- Passes the levelling motion round a robot's elbow, from one rod to another. It stays level while the arms move.
- Datum: elbow axis and the arm's mid-plane; x forward, y up, z outward, mm.
- Pivot on the elbow axis: two tapered bearings 32012, outside 95, 23 wide, backs at z 242 and 358.
- The same bores are closed toward the arm by a shaft seal 70 x 95 x 10 at z 229 to 239, and outside by a pressed-in cap over a lock nut 14 high.
- Upper rod: eye centred at (325, 280, 225).
- Lower rod: eye centred at (−300, 120, 395).
- Both eyes: radius 54, 44 wide, on 40 mm pins pressed into the link up to 27 from the eye's centre.
- The elbow's flange, 144 across, reaches up to z 217.
- The lower rod pulls with 11.4 kN and pushes with 4.5 kN, every cycle.
- Hosed down; 400 needed a year.

Three pivots in three planes call for a plate with bosses of different heights. A sand casting gives that at this volume with little machining. Ductile iron suits the reversing load.

The plate is 32 mm thick, with its middle at z 278, between the two rods. A window takes out metal between the arms of the triangle. Both faces are drafted from the middle, so the mould parts there.

The lower rod's boss rises 90 mm from the middle of the plate, the upper rod's 26 mm to the other side. Each puts its pin's face 27 mm from the eye's centre.

The hub is 144 mm long and set 22 mm off the plate, toward the lower rod. The rod then pulls only 37 mm beyond the outer bearing's back. Centred on the plate, the hub would leave 59.

The hub is cored to 82 mm, so only the bearing seats are bored. Four 8.5 mm holes hold the piece on the mill.

The part in FreeCAD (millimetres):

```python
"""Triangular link. Its origin is on the elbow axis in the middle of the plate, at the brief's z 278."""

import math
import FreeCAD as App
import Part
from FreeCAD import Vector

LEFT, RIGHT = SIDES = -1, 1


def polar(r, angle):
    return Vector(r * math.cos(math.radians(angle)), r * math.sin(math.radians(angle)), 0)


def flank(side, z, x=0, y=0):
    """A face that looks outward, z from a link's middle."""
    return App.Placement(Vector(x, y, side * z), App.Rotation(Vector(1, 0, 0), 90 - 90 * side))


FRONT_LEVER = 325, 280
REAR_LEVER = -300, 120
UPPER_ROD_Z = 225
LOWER_ROD_Z = 395
LINK_Z = 278
DRAFT = 1.5
LEAD_IN = 0.6
PRESS = 0.04
PIVOT_BORE = 40
EYE_STAND = 27

LINK_HALF = 16
LINK_OD = 95
LINK_WIDTH = 23
LINK_BACK = 58
LINK_HUB_Z, LINK_HUB_HALF, LINK_HUB_R, LINK_CORE = 300, 72, 68, 82
LINK_HUB = LINK_HUB_Z - LINK_Z
LINK_CORNERS = [(-80, -75, 72), (0, 0, 80), (*FRONT_LEVER, 54), (*REAR_LEVER, 54)]
LINK_WINDOW = [(20, 100, 18), (205, 212, 18), (-170, 104, 18), (-90, 70, 18)]
LINK_PINS = [flank(LEFT, LINK_Z - UPPER_ROD_Z - EYE_STAND, *FRONT_LEVER), flank(RIGHT, LOWER_ROD_Z - EYE_STAND - LINK_Z, *REAR_LEVER)]
LINK_JIG_HOLES = [(-205, 50), (-95, -95), (190, 110), (20, 215)]  # hold it on the mill


def outline(corners, z, grow=0):
    """The band drawn round the corners, at height z."""
    discs = [(Vector(x, y, z), r + grow) for x, y, r in corners]
    normals = []
    for (a, ra), (b, rb) in zip(discs, discs[1:] + discs[:1]):
        normals.append(math.degrees(math.atan2(b.y - a.y, b.x - a.x) - math.acos((ra - rb) / (b - a).Length)))
    edges = []
    for k, (centre, r) in enumerate(discs):
        come, go, (after, r_after) = normals[k - 1], normals[k], discs[(k + 1) % len(discs)]
        turn = (go - come) % 360
        edges.append(Part.Arc(*[centre + polar(r, come + turn * part) for part in (0, 0.5, 1)]).toShape())
        edges.append(Part.LineSegment(centre + polar(r, go), after + polar(r_after, go)).toShape())
    return Part.Wire(edges)


def slab(corners, z0, z1, edge=0, draft=DRAFT):
    """A drafted block, widest at z0, with its rim at z1 rounded."""
    lean = abs(z1 - z0) * math.tan(math.radians(draft))
    block = Part.makeLoft([outline(corners, z0), outline(corners, z1, -lean)], True, True)
    if edge:
        rim = [e for e in block.Edges if abs(e.CenterOfMass.z - z1) < 0.001]
        block = block.makeFillet(edge, rim)
    return block


def boss(face, d, height):
    """A round drafted pad that ends at the face."""
    lean = height * math.tan(math.radians(DRAFT))
    return Part.makeCone(d / 2 + lean, d / 2, height, Vector(0, 0, -height)).transformed(face.toMatrix())


def hub(z):
    """A round drafted hub from the middle of the plate to z."""
    lean = abs(z) * math.tan(math.radians(DRAFT))
    return Part.makeCone(LINK_HUB_R, LINK_HUB_R - lean, abs(z), Vector(0, 0, 0), Vector(0, 0, math.copysign(1, z)))


def bore(face, d, depth):
    """A bore down from the face, with a lead-in."""
    wall = Part.makeCylinder(d / 2, depth - LEAD_IN, Vector(0, 0, -depth))
    lead = Part.makeCone(d / 2, d / 2 + LEAD_IN, LEAD_IN, Vector(0, 0, -LEAD_IN))
    return wall.fuse(lead).transformed(face.toMatrix())


def link_casting():
    lower, upper = [slab(LINK_CORNERS, 0, s * LINK_HALF, 10) for s in SIDES]
    link = lower.fuse(upper).removeSplitter()
    for s in SIDES:
        link = link.cut(slab(LINK_WINDOW, s * (LINK_HALF + 1), 0, draft=5))
    pads = [boss(pin, 84, abs(pin.Base.z)) for pin in LINK_PINS]
    hubs = [hub(LINK_HUB + s * LINK_HUB_HALF) for s in SIDES]
    link = link.multiFuse(pads + hubs).removeSplitter()
    link = link.cut(Part.makeCylinder(LINK_CORE / 2, 300, Vector(0, 0, -150)))
    for pin in LINK_PINS:
        link = link.cut(Part.makeCylinder(32 / 2, 170, Vector(0, 0, -150)).transformed(pin.toMatrix()))
    return link.removeSplitter()


link = link_casting()
for s in SIDES:
    face = flank(s, LINK_HUB_HALF + s * LINK_HUB)
    link = link.cut(bore(face, LINK_OD - PRESS, LINK_HUB_HALF - LINK_BACK + LINK_WIDTH))
for pin in LINK_PINS:
    link = link.cut(bore(pin, PIVOT_BORE, 52))
for x, y in LINK_JIG_HOLES:
    link = link.cut(Part.makeCylinder(8.5 / 2, 2 * LINK_HALF, Vector(x, y, -LINK_HALF)))

result = link.removeSplitter()
Part.show(result)
```
